- Job: the bottom cover of a round table-top dispenser. It carries the whole machine, 8.5 kg (83 N), on its feet.
- Datum: the table is z 0; x and y run from the machine's vertical axis, with the front at −y.
- Below: six bought stick-on feet, 16 mm across and 3 high, every 60° on a radius of 114, starting on the x axis.
- Above: a 1.5 mm steel floor with its underside at z 16. It has M3 threads at (±104, ±46) and (0, −110).
- At the four side threads, tongues of the side covers lie under the floor, down to z 13.3, and must be clamped there.
- The floor's rear edge carries a drawer and has no thread near (0, 110).
- Screw heads and screw ends hang from the floor, down to z 13.
- The housing's lower edge is at z 12.8, radius 129.5; stay inside it.
- Kitchen worktop, wiped wet. 3,000 a year.

The load comes down at five screws and must reach six feet near the rim. I choose a shallow dish in ABS, injection moulded, 257 mm across with a 2.5 mm floor and its rim at z 12.5.

Six ribs, 1.5 mm thick, run out over the feet from a central ring. Thinner than the floor, they leave little sink on its underside. They run on into the rim, and are still 0.6 mm deep in it at their top. Ribs 1 mm shorter would part from the rim above z 8.5 and stop 0.4 mm short of it at their top, a slit too thin for the mould's steel.

Each screw has a tower of 12 mm with a 7.2 mm well from below, so the heads stay off the table. The four side towers end at 13.3, where they clamp the tongues against the steel. The front one reaches 16 and meets the floor directly. A hollow post at (0, 110), also up to 16, supports the floor under the drawer without a screw.

Wells and towers taper by 2°, and everything opens along z, so the mould needs no slides. The outer lower edge is rounded by 4 mm.

The part in CadQuery (millimetres):

```python
"""Base."""

import math
import cadquery as cq


def tan(a):
    return math.tan(math.radians(a))


PLINTH_Z = 13
TONGUE_X, TONGUE_Y, TONGUE_T = 104, 46, 2.8
FOOT_H = 3
BASE_R, BASE_WALL, BASE_SCREW_Y = 128.5, 2.5, 110
FLOOR_Z = 16
M3_CLEAR = 3.4


def post(at, d, z0, z1, draft):
    """A round post of diameter d at z0, which narrows toward z1 by its draft."""
    top = d - 2 * (z1 - z0) * tan(draft)
    return cq.Workplane(obj=cq.Solid.makeCone(d / 2, top / 2, z1 - z0, cq.Vector(*at, z0)))


def pad(at, size, z0, z1, draft):
    """A rectangular pad of that size at z0, which narrows toward z1 by its draft."""
    less = (z1 - z0) * tan(draft)
    return (
        cq.Workplane("XY", origin=(*at, z0))
        .rect(*size)
        .workplane(offset=z1 - z0)
        .rect(size[0] - 2 * less, size[1] - 2 * less)
        .loft(ruled=True)
    )


def turned(profile):
    """A half section in (radius, Z), revolved about Z."""
    return cq.Workplane("XZ").polyline(profile).close().revolve(360, (0, 0, 0), (0, 1, 0))


BASE_SCREWS = [(x, y) for x in (-TONGUE_X, TONGUE_X) for y in (-TONGUE_Y, TONGUE_Y)] + [(0, -BASE_SCREW_Y)]


def base_tower(at):
    return FLOOR_Z - TONGUE_T + 0.1 if at[0] else FLOOR_Z


top, floor = PLINTH_Z - 0.5, FOOT_H + BASE_WALL
base = (
    turned([(0, FOOT_H), (BASE_R - 1.2, FOOT_H), (BASE_R - 0.03, top - 1.5), (BASE_R, top), (0, top)])
    .faces("<Z")
    .edges()
    .fillet(4)
)
base = base.cut(
    turned([(0, floor), (BASE_R - 5, floor), (BASE_R - 3.2, floor + 2), (BASE_R - BASE_WALL, top), (0, top)])
)

rib = pad((BASE_R / 2 + 13.5, 0), (BASE_R - 31, 1.5), floor - 0.5, top - 1.2, 1)
for angle in range(0, 360, 60):  # ribs, one over each foot, from the ring into the rim
    base = base.union(rib.rotate((0, 0, 0), (0, 0, 1), angle))
base = base.union(post((0, 0), 61, floor - 0.5, top - 1, 1).cut(post((0, 0), 58, floor - 1, top, -1)))
base = base.union(
    post((0, BASE_SCREW_Y), 8, floor - 0.5, FLOOR_Z, 2).cut(post((0, BASE_SCREW_Y), 4.4, floor, FLOOR_Z + 1, -1))
)  # the floor rests on this one

for at in BASE_SCREWS:
    base = base.union(post(at, 12, floor - 0.5, base_tower(at), 2))
    base = base.cut(post(at, 7.2, FOOT_H, base_tower(at) - 2.5, 2))
    base = base.cut(cq.Workplane("XY", origin=(*at, FOOT_H)).circle(M3_CLEAR / 2).extrude(FLOOR_Z - FOOT_H))

result = base
```
